- Carries a switch cam's lift to a contact plunger. Two per switch, 200,000 a year.
- Datum: the cam's flat face at rest; sizes in mm, rearward, with radii from the cam's axis.
- Cam (acetal): ramp at radius 6.3 to 7.7, rising 0.11 per degree from either side, 4.57 in all.
- Plunger: at 7.5, radius 6.8, up to 10 N.
- Guide slot: from 5.3 to 7.5, radius 5.4 to 8.15, 3.1 wide.
- Housing: bore radius 8; a track outside it, out to radius 9.2, at least 3.05 wide, from 1.1 ahead of the datum to the guide's shoulder at 6.3.
- Must not fall out when no contact block is fitted.
- Loaded from behind before the guide goes on; greased, 800,000 strokes.

At 7 mm radius the ramp's slope is 6.3 / 7 = 0.9, so 10 N on the plunger comes with about 9 N sideways. The shape is built round that side load.

The stem, 2.9 mm wide and 2.55 mm deep, runs in the guide slot. A tongue at its front end runs in the housing's track. At rest the cam thus pushes near one support with the other well behind it, and the play lets the pusher tip only about 1°. At full lift the tongue has come back to the slot, the two together span just 3.6 mm, and the tip can grow to 3 or 4°.

The tongue also keeps it captive: it meets the guide's shoulder after 4.9 mm, just beyond the 4.57 mm of lift.

The nose has a tip 3° wide and helical flanks at the ramp's own 0.11 mm per degree, so it lies on the cam with a face in both directions. The foot is flat for the plunger, with chamfered edges to find the slot.

Nylon runs well on the acetal cam. It is moulded on its back and gated at the tongue, away from both working faces.

The model, in CadQuery:

```python
"""Pusher, about the cam's axis z. Rearward is -z, and the brief's datum, the cam's flat face at rest, lies at z = CAM_Z."""

import cadquery as cq
import math

END_Z = -17
RIB_BACK_Z = -8.4
TRACK_R = 9.35
RECESS_Z = -15.8
TAIL_Z = -11
TIP_ARC = 1.5
CAM_Z = -9.5
LOBE_R = 6.3
CAM_RATE = 0.11
PUSHER_TRAVEL = 4.9
PUSHER_W, STEM_IN_R, STEM_R, STEM_LEAD = 2.9, 5.5, 8.05, 0.35


def radial(angle):
    a = math.radians(angle)
    return cq.Plane((0, 0, 0), (math.cos(a), math.sin(a), 0), (math.sin(a), -math.cos(a), 0))


def section(*corners, plane="XZ"):
    """An outline through (r, z) corners."""
    return cq.Workplane(plane).polyline(corners).close()


def ramp(inner, outer, base, start, end):
    """A helical ramp that stands on z = base and runs from one (angle, z) to another."""
    steps = [[a + (b - a) * k / 4 for a, b in zip(start, end)] for k in range(5)]
    return cq.Solid.makeLoft([
        section((inner, base), (outer, base), (outer, z), (inner, z), plane=radial(angle)).val()
        for angle, z in steps
    ])


tongue_r, front_z, back_z, flank_arc = TRACK_R - 0.35, RIB_BACK_Z - 0.4, RECESS_Z + PUSHER_TRAVEL, 20

# Stem: deep, so that the cam's side load falls between its slot and its tongue
pusher = (
    section((LOBE_R, CAM_Z), (STEM_R, CAM_Z), (STEM_R, END_Z), (STEM_IN_R, END_Z), (STEM_IN_R, TAIL_Z - 0.5))
    .extrude(PUSHER_W / 2, both=True)
    .faces("<Z").edges().chamfer(STEM_LEAD)
)

# Nose: its helical flanks lie face to face on the cam's ramps
for way in (1, -1):
    pusher = pusher.cut(cq.Workplane(obj=ramp(
        STEM_IN_R - 1, tongue_r, CAM_Z + 1, (0, CAM_Z + TIP_ARC * CAM_RATE),
        (way * flank_arc, CAM_Z - (flank_arc - TIP_ARC) * CAM_RATE))))

# Tongue: it takes the side load in the body's track and keeps the pusher captive
tongue = section(
    (STEM_R, front_z), (tongue_r, front_z), (tongue_r, back_z), (STEM_R, back_z)
).extrude(PUSHER_W / 2, both=True)

result = pusher.union(tongue)
```
